A robot joint needs an end cover over its electronics that a technician can take off. Heights are from the point where the top plane of the trim ring below crosses the joint's axis.

- The trim ring's top leans 15°. It is 148.6 mm across, with a lip 143.2 across and 1.6 high that is bonded inside the cover.
- Four M4 threaded posts stand on a 131 circle, at 45° to the lean, with their tops at 24.5.
- Wires arch up to 22 near the axis and must not be touched.
- People work alongside: no sharp edges, and no screw heads standing out.
- Splashes and dust, 0 to 50 °C; no load but knocks.
- 2,000 a year.

At 2,000 a year a mould pays, and PC-ABS takes knocks and paint. The wall is 2.5 mm, but 2.1 mm round the screw notches, and the sides have 2° of draft.

The lower edge is cut at the ring's 15°, so the outside runs on without a step. Over the axis the ceiling lies about 34 mm up, which leaves the wires 12 mm. A 14 mm radius rounds the shoulder for people who brush against it. At 9 mm the screw notches would end in the slope of the sunk ring, 0.8 mm from its foot, where a 1 mm radius on their rims needs 1.3 mm.

Four notches, 8 mm wide, take the screws down to the posts. Their floors are one wall thick above the post tops, so the M4 heads end about 5 mm below the top, and at their outer side 0.9 mm inside the shoulder's curve. The notches run out through the shoulder and widen upward, so they leave the mould in the same direction as the cap and need no slides. Left square, their rims would be the sharp edges that the brief forbids, so they have a 1 mm radius all round. A 0.3 mm radius along the foot of the notches' walls lets it run on without a corner, and leaves the 7 mm heads 7.4 mm of flat floor. The top has a shallow dome inside a sunk ring.

The model, in CadQuery:

```python
"""Large cap. The brief's heights count from z = 170, where the plane of the lower edge crosses the axis."""

from math import cos, radians, sin, sqrt, tan
import cadquery as cq

CLEAR = {2: 2.4, 2.5: 2.9, 3: 3.4, 4: 4.5, 5: 5.5, 10: 11}
COUNTERBORE = {2.5: 5, 3: 5.9, 4: 7.4, 5: 8.9}
CAP_DRAFT = 2
CAP_SLANT = 15
CROWN_SINK, CROWN_RISE = 1.2, 2
NOTCH_RIM, NOTCH_ROOT = 1, 0.3  # radii on the screw notches' rims, and along their floors, so that the rims have no corners
overhang = 5.5
DISC_ROOM = 4  # from the winding to the ledge

barrel, waist, top = 76, 122, 206
seam, cap_z, cap_wall, cap_round = 20, 170, 2.5, 14
cap_screw, cap_circle, cap_angles = 4, 65.5, (45, 135, 225, 315)
cap_post = 75
race_w, hat_t, adapter_t = 24, 3.5, 6
spline_t, stack = 14, 36

race_z = seam + spline_t
hat_z = race_z + race_w
adapter_z = hat_z + hat_t
seat = adapter_z + adapter_t  # the housing's shoulder for the reducer
stack_z = seat + 1 + overhang
stack_top = stack_z + stack
ledge = stack_top + overhang + DISC_ROOM
cap_seat = ledge + cap_post


def polar(r, angle):
    return r * cos(radians(angle)), r * sin(radians(angle))


def girth(z):
    """The module's outer radius, drafted from the waist to the cap."""
    return barrel - (z - waist) * tan(radians(CAP_DRAFT))


def screw_notch(angle, width, floor):
    """What one notch takes away, rounded along its floor."""
    return (
        cq.Workplane("XY", origin=(0, 0, floor))
        .pushPoints([polar(cap_circle + 10, angle)])
        .slot2D(20 + width, width, angle)
        .extrude(top + 1 - floor, taper=-CAP_DRAFT)
        .faces("<Z")
        .edges()
        .fillet(NOTCH_ROOT)
    )


def cap_body(inset=0.0):
    """The cap as a solid, or with an inset the room under it: drafted side, rounded shoulder, a domed crown in a sunk ring, screw notches."""
    z, r, round_ = top - inset, girth(top - cap_round) - inset, cap_round - inset
    crown, bevel = r - round_ - 1, cap_round / 3
    dome, apex = crown - bevel, z - CROWN_SINK + CROWN_RISE
    ball = (dome ** 2 + CROWN_RISE ** 2) / (2 * CROWN_RISE)
    notch = COUNTERBORE[cap_screw] + 0.6 + 1.6 * inset
    bulge = round_ * (1 - sqrt(0.5)) + 0.05
    body = (
        cq.Workplane("XZ")
        .moveTo(0, waist)
        .lineTo(barrel - inset, waist)
        .lineTo(r, z - round_)
        .threePointArc((r - bulge, z - bulge), (r - round_, z))
        .lineTo(crown, z)
        .lineTo(dome, z - CROWN_SINK)
        .threePointArc((dome / 2, apex - ball + sqrt(ball ** 2 - dome ** 2 / 4)), (0, apex))
        .close()
        .revolve(360, (0, 0, 0), (0, 1, 0))
    )
    floor = cap_seat + cap_wall - inset
    for a in cap_angles:
        body = body.cut(screw_notch(a, notch, floor))
    if not inset:  # the shoulder's round is wide enough to hold the notches' whole rims
        shoulder = max(body.faces("%TORUS").vals(), key=lambda f: f.Area())
        rims = [edge for rim in shoulder.innerWires() for edge in rim.Edges()]
        body = body.newObject(rims).fillet(NOTCH_RIM)
    return body


# everything above the slanted lower edge
slant = cq.Plane(
    origin=(0, 0, cap_z),
    xDir=(1, 0, 0),
    normal=(0, -sin(radians(CAP_SLANT)), cos(radians(CAP_SLANT))),
)
above = cq.Workplane(slant).rect(3 * barrel, 3 * barrel).extrude(barrel)

cap_screws = (
    cq.Workplane("XY", origin=(0, 0, cap_seat + cap_wall))
    .pushPoints([polar(cap_circle, a) for a in cap_angles])
    .circle(CLEAR[cap_screw] / 2)
    .extrude(-cap_wall)
)

cap = cap_body().cut(cap_body(cap_wall)).intersect(above).cut(cap_screws)

result = cap
```
